Design the upright that equipment bolts to in a 42U, 19-inch cabinet. Each cabinet has four, left and right, front and rear, so 4,000 a year; one part number for all four places is wanted.

Datum: cabinet centreline, rail front face, mid-height.

- IEC 60297: three 9.5 mm square holes per 44.45 mm unit, 15.875 mm apart, in columns at x = ±232.55; at least 450 mm clear between rails.
- It bolts sideways to channels whose faces are at x = ±261. Their M6 cage nuts are at heights ±36, ±889 and ±961. With the rail in its foremost place, the first nut is 32.5 mm behind the front face.
- Height available: 1,950 mm.
- Load: 3,310 N downward, a quarter of the equipment.
- An M6 earth lead must reach bare metal on it.

Four places and one part number mean the hole pattern must be symmetrical about mid-height, so that the rail can be turned over for the other side.

I use 2 mm galvanised steel, turret-punched and folded. It needs no paint, so the earth lead contacts metal directly. Tapped M6 collars at heights ±825 serve it either way up.

The front flange starts at x = 225.5, which gives 451 mm clear and still leaves 2.3 mm of metal beside the square holes. A 62 mm web lies flat against the channels. The section then steps 21 mm inward and ends in a 22 mm lip; these two folds stiffen the long rail while staying outside the equipment space. The lip has one 6.6 mm hole per unit.

Six M6 screws share the load at 552 N each. Bearing stress is 552 / (6 × 2) = 46 MPa. Length is 1,940 mm.

The part in CadQuery (millimetres):

```python
"""Rail. IEC 60297 post: three square holes in each unit."""

import cadquery as cq

THICK = 2
COLLAR = {4: 1.3, 5: 1.5, 6: 1.5}  # height of a drawn and tapped collar
CLEAR = {4: 4.5, 5: 5.5, 6: 6.6, 10: 11}
U = 44.45
UNITS = 42
COLUMN = 465.1 / 2
RAIL_GAP = 451
SQUARE = 9.5
HOLE_STEP = 15.875
HEIGHT = 1950
OPENING = 518
INNER = OPENING / 2
WALL = INNER + THICK
CHANNEL_H = 100
LIP = 28
LEVELS = [k * (HEIGHT - CHANNEL_H) / 2 for k in (-1, 0, 1)]
LIP_Z = [(CHANNEL_H - LIP) / 2, (LIP - CHANNEL_H) / 2]
LIPS = sorted(level + z for level in LEVELS for z in LIP_Z)
RAIL_L, RAIL_WEB, RAIL_STEP, RAIL_LIP, RAIL_SCREW = 1940, 62, 21, 22, 32.5
RAIL_EARTH = 825


def spaced(count, pitch):
    return [(i - (count - 1) / 2) * pitch for i in range(count)]


def round_corners(body, corners, radius):
    """Fillets the upright edges at the given corners of the section."""
    return (
        body.edges("|Z")
        .filter(lambda e: (round(e.Center().x), round(e.Center().y)) in corners)
        .fillet(radius)
    )


lip = WALL - RAIL_STEP

# bent section
near = [(RAIL_GAP / 2, 0), (WALL, 0), (WALL, RAIL_WEB), (lip, RAIL_WEB), (lip, RAIL_WEB + RAIL_LIP)]
far = [
    (RAIL_GAP / 2, THICK),
    (WALL - THICK, THICK),
    (WALL - THICK, RAIL_WEB - THICK),
    (lip - THICK, RAIL_WEB - THICK),
    (lip - THICK, RAIL_WEB + RAIL_LIP),
]
rail = cq.Workplane("XY").polyline(near + far[::-1]).close().extrude(RAIL_L / 2, both=True)
rail = round_corners(rail, [near[1], near[2], far[3]], 2 * THICK)
rail = round_corners(rail, [far[1], far[2], near[3]], THICK)

# square holes
squares = (
    cq.Workplane("XZ")
    .pushPoints([(COLUMN, u + z) for u in spaced(UNITS, U) for z in spaced(3, HOLE_STEP)])
    .rect(SQUARE, SQUARE)
    .extrude(THICK, both=True)
)
rail = rail.cut(squares)

# screw holes in the web
wall = cq.Workplane("YZ", origin=(WALL, 0, 0))
screws = wall.pushPoints([(RAIL_SCREW, z) for z in LIPS]).circle(CLEAR[6] / 2).extrude(THICK, both=True)
rail = rail.cut(screws)

# drawn and tapped collars for earth
earths = [(RAIL_SCREW, -RAIL_EARTH), (RAIL_SCREW, RAIL_EARTH)]
collars = wall.pushPoints(earths).circle((6 + THICK) / 2).extrude(COLLAR[6])
threads = wall.pushPoints(earths).circle(6 / 2).extrude(THICK + COLLAR[6], both=True)
rail = rail.union(collars).cut(threads)

# holes in the lip
lip_holes = (
    cq.Workplane("YZ", origin=(lip, RAIL_WEB + RAIL_LIP / 2 + THICK, 0))
    .rarray(1, U, 1, UNITS)
    .circle(CLEAR[6] / 2)
    .extrude(THICK, both=True)
)
rail = rail.cut(lip_holes)

result = rail
```
